A small motor stands out of the top of an instrument's lid and needs a cover. Positions are from the motor's upright axis and the lid's flat top.

- The motor is 42.2 mm square and rises 12.5 mm above the lid.
- Behind it, a cable grommet 8 mm in diameter sits 30 mm back. A 4 mm sensor stands 3 mm high, 29.5 mm back and 14 mm to the right. Wires from the grommet run to the motor and the sensor.
- A separate bent sheet, 60.6 mm wide, closes the front. Its face is 33 mm ahead of the axis, and it rises 12.6 mm.
- The lid's top ends 77 mm behind the axis, where a cutout begins.
- The shut instrument may rise at most 34.5 mm above the lid's top.
- A motor and a spring lift the lid, so weight matters.
- The outside is wiped with 70% ethanol and dilute bleach. It should have no screw heads.
- 1,000 a year.

I kept this cover as low as the motor allows: 14.8 mm high, with a roof of 2 mm and 0.3 mm of air above the motor. It is 104 mm long and 65 mm wide, milled from 6061-T6 plate and anodised. Milling gives thin walls and a solid screwing point in one piece, with no die to pay for at 1,000 a year.

**Front pocket.** It is 61 mm wide and open at the front, where the sheet end fits between the 2 mm side walls with 0.2 mm either side. It runs back to 35 mm behind the motor's axis, past the grommet and sensor.

**Web.** Behind it, 12 mm of metal is left at full height. Two M3 threads in its underside take screws from inside the lid, so the outside has no heads to collect liquid.

**Rear pocket.** It holds nothing. Left solid, it would add about 45 g to the lid (16.8 cm³ x 2.7 g/cm³).

The pockets' corners have a radius of 6.2 mm, to suit the cutter. The top edges have a 0.8 mm chamfer, so they aren't sharp to a wiping hand.

CAD program (OpenSCAD, mm):

```openscad
// Motor cover. Its front is at -x; the motor's axis stands at x = -6, y = 0, and the lid's top lies at z = 155.5.

$fn = 96;

SIDES = [-1, 1];  // right, left
THIN = 2;
EDGE = 0.8;
PITCH = 0.5;  // M3
LID_TOP = 155.5;
COVER_X = [-39, 65];
COVER_Y = 32.5;
COVER_TOP = 170.3;
COVER_SCREWS = [for (s = SIDES) [35, s * 22]];
eps = 0.01;

// A box between limits, centred on y = 0.
module slab(x, half_y, z) {
    translate([x[0], -half_y, z[0]])
        cube([x[1] - x[0], 2 * half_y, z[1] - z[0]]);
}

// A box between limits, with rounded upright corners.
module rounded_slab(x, half_y, z, r) {
    translate([x[0], -half_y, z[0]])
        linear_extrude(z[1] - z[0])
            offset(r = r) offset(delta = -r)
                square([x[1] - x[0], 2 * half_y]);
}

// A threaded hole going up from z = 0: the thread, then the core drill's run-out.
module tapped(d, depth) {
    translate([0, 0, -eps]) {
        cylinder(d = d, h = depth + eps);
        cylinder(d = d - PITCH, h = depth + 1.6 * PITCH + eps);
    }
}

// The outer block, with its top edges chamfered.
module block() {
    hull() {
        slab(COVER_X, COVER_Y, [LID_TOP, COVER_TOP - EDGE]);
        slab([COVER_X[0] + EDGE, COVER_X[1] - EDGE], COVER_Y - EDGE, [LID_TOP, COVER_TOP]);
    }
}

difference() {
    block();
    for (x = [[COVER_X[0] - 10, 29], [41, COVER_X[1] - THIN]])
        rounded_slab(x, COVER_Y - THIN, [LID_TOP - eps, COVER_TOP - THIN], 6.2);
    for (p = COVER_SCREWS)
        translate([p[0], p[1], LID_TOP])
            tapped(3, 7);
}
```
